A coil of 2,400 ampere-turns drives the arc out of a DC contactor. This part leads the coil's field to a steel pole plate at one side. Positions are along the coil's axis.

1. It passes through an insulating sleeve of 40.2 mm bore and two insulating washers of 40.3 mm bore.
2. The washers' outer faces are at −37.2 and 33.2 mm. The part must hold both washers in place, and itself in them, without glue being relied on.
3. The pole plate's inner face is at 39 mm. The plate swings away sideways for service, so the part may not touch it, but the gap should be small.
4. The field reverses with the current; it must not stay magnetised strongly.
5. 2,000 a year, in a hot, shaking cabinet.

Mild steel carries the field well and keeps little of it, and a plain round bar fills the bore, so the core is turned from 40 mm S235.

It is 79 mm long, from −41.5 to 37.5 mm. The right end stops 1.5 mm short of the pole plate: close enough for the field, far enough for the plate to swing past.

Each washer is held by a standard 40 × 1.75 mm circlip just outside it. The grooves are 37.5 mm in diameter and 1.85 mm wide, and they take only 12% off the section there. About 2.5 mm of bar, chamfer included, stands beyond each ring to back it up. DIN 471 asks for 3.8 mm behind a fully loaded ring; here the load is only the core's 0.8 kg and the field's pull. A shoulder at one end would save a ring, but it would need larger bar and would stop the core from being pushed in from either side.

Both ends have a 1 mm chamfer, which leads the core into the sleeve.

CAD program (FreeCAD, mm):

```python
"""Blowout core."""

import FreeCAD as App
import Part
from FreeCAD import Vector

IRON_D = 40
IRON_X = (-41.5, 37.5)
RING_GROOVE = 37.5
RING_T = 1.75
DISC_T = 6
DISC_X = (-31.2, 27.2)


def ring(outside, bore, height):
    return Part.makeCylinder(outside / 2, height).cut(Part.makeCylinder(bore / 2, height))


RINGS_X = (DISC_X[0] - DISC_T - RING_T, DISC_X[1] + DISC_T)

core = Part.makeCylinder(IRON_D / 2, IRON_X[1] - IRON_X[0], Vector(0, 0, IRON_X[0]))
core = core.makeChamfer(1, [e for e in core.Edges if isinstance(e.Curve, Part.Circle)])
for x in RINGS_X:  # grooves for DIN 471 rings
    core = core.cut(ring(IRON_D, RING_GROOVE, RING_T + 0.1).translated(Vector(0, 0, x - 0.05)))

result = core
Part.show(result)
```
